Please draw a small gripping piece for the spray lance of a drone. Two identical ones face each other round an aluminium tube, 28 outside with a 1 mm wall, and hold it to flat plates without marking or drilling it.

From the tube's axis, the plates lie 17 away. At some places there is one on each side, at others only one. They have pairs of 4.5 mm holes for M4 bolts, 37 apart across the tube, which run right through both pieces. Along the tube, the closest pairs of holes are 20 apart.

A hard landing can load a pair with about 230 N across the tube. Users loosen some of them by hand to take the tube out. Water and cleaning agent run over them. Volume is 1,200 a year.

With 1,200 identical pieces a year and no hard tooling, a plain block that can be milled from flat 6061-T6 bar is the right shape.

Each half is 46 wide and 10 long, which leaves 10 mm between neighbours at the closest spacing. It is 17 high from the tube's axis, so its back lies flat on the plate. The bore is 28.04, close to the tube, so the thin wall is held all round and not pinched at two points. Above the tube, 3 mm of metal remain.

The parting face stands 0.5 back from the axis. Two halves therefore leave a 1 mm gap, and the bolts squeeze the tube before the halves can touch.

The bolt holes are 4.5, at 18.5 either side. About 2.2 mm is left between hole and bore, and as much outside. The two back edges along the tube have a 1 mm radius, but where a plate lies on the back, it covers them. Left sharp, the other edges would suit neither the hands that loosen the pieces nor a tube that must not be marked. All of them are therefore broken by 0.3 mm, those of the bore too.

CAD program (CadQuery, mm):

```python
"""Clamp half."""

import cadquery as cq

CLEAR = {2: 2.4, 3: 3.4, 4: 4.5, 5: 5.5, 6: 6.6}
SLIP = 0.04
TUBE_D = 28
CLAMP_W, CLAMP_H, CLAMP_L, CLAMP_PITCH, CLAMP_GAP = 46, 17, 10, 37, 0.5
EDGE_BREAK = 0.3  # spares hands and tube

BOLT_XS = (-CLAMP_PITCH / 2, CLAMP_PITCH / 2)

bore = TUBE_D + SLIP
height = CLAMP_H
length = CLAMP_L

part = (
    cq.Workplane("XZ")
    .center(0, (height + CLAMP_GAP) / 2)
    .rect(CLAMP_W, height - CLAMP_GAP)
    .extrude(length / 2, both=True)
    .edges("|Y and >Z")
    .fillet(1)
    .cut(cq.Workplane("XZ").circle(bore / 2).extrude(length, both=True))
)
part = (
    part.faces(">Z")
    .workplane(origin=(0, 0, height))
    .pushPoints([(x, 0) for x in BOLT_XS])
    .hole(CLEAR[4])
)

# bolt holes, and the parting face along the tube
part = (
    part.edges("%CIRCLE")
    .filter(lambda e: abs(e.radius() - CLEAR[4] / 2) < 0.01)
    .chamfer(EDGE_BREAK)
)
part = part.edges("|Y").edges("<Z").chamfer(EDGE_BREAK)

for end in ("<Y", ">Y"):  # the outline of each end, with the bore
    part = part.faces(end).edges().chamfer(EDGE_BREAK)

result = part
```
